A toy astronaut, built by a child, holds a control stick in each hand. Design the stick. Heights are from the top of the console that it stands on.
- Console: a round hole 2.6 mm deep, open below into the console's hollow, with four crush ribs on a 1.92 mm circle. It is the only hold.
- Hand: a ring with a 3.2 mm bore, from 1.7 to 5.9 mm up. It comes down over the stick from above when the figure is seated, and must slide on without force.
- Two per rover, 200,000 a year.
- Small fingers press it in, and it must have no sharp points.

A 2.0 mm peg, 2.4 mm long, is about 0.09 mm larger than the circle of the console's ribs, so it bites about 0.045 mm into each. It stops 0.2 mm short of the hole's open lower end. A foot 5.2 mm across sits on the console. It takes the push, and its top, 1.2 mm up, stays half a millimetre under the hand.

The stick is 3.1 mm thick, 0.1 mm less than the bore of the hand, and tapers to 3.0 mm at 6.2 mm up. Above that a 2.3 mm tip, ending 7.2 mm up, enters the bore first and guides the hand down.

ABS holds well in a press fit. The piece is round and widest at its foot, so a plain two-part mould, split there, is enough, with the gate on the same rim.

The model, in build123d:

```python
"""Grip."""

from build123d import *

PRESS = 0.01  # added to the peg's nominal diameter; the grip comes from the console's crush ribs
LEAD = 0.3  # lead-in chamfer
PEG_D = 2.5
PEG_L = 2.8
SMALL_PEG_D = 2.0
GRIP_D = 3.1
UP = (0, 0, 1)
DOWN = (0, 0, -1)


def turned(at, way, profile):
    """A round feature: profile is (radius, distance along way)."""
    face = Face(Wire.make_polygon([(r, 0, h) for r, h in [(0, profile[0][1]), *profile, (0, profile[-1][1])]]))
    return Solid.revolve(face, 360, Axis.Z).moved(Plane(at, z_dir=way).location)


def peg(at, way, d=PEG_D, length=PEG_L):
    r = (d + PRESS) / 2
    return turned(at, way, [(r, -0.2), (r, length - LEAD), (r - LEAD, length)])


with BuildPart() as grip:
    add(turned((0, 0, 0), UP, [(2.6, 0), (2.6, 0.9), (2.3, 1.2), (GRIP_D / 2, 1.2), (GRIP_D / 2 - 0.06, 6.2), (1.15, 6.4), (1.15, 7.0), (0.95, 7.2)]))
    add(peg((0, 0, 0), DOWN, SMALL_PEG_D, 2.4))

result = grip.part
```
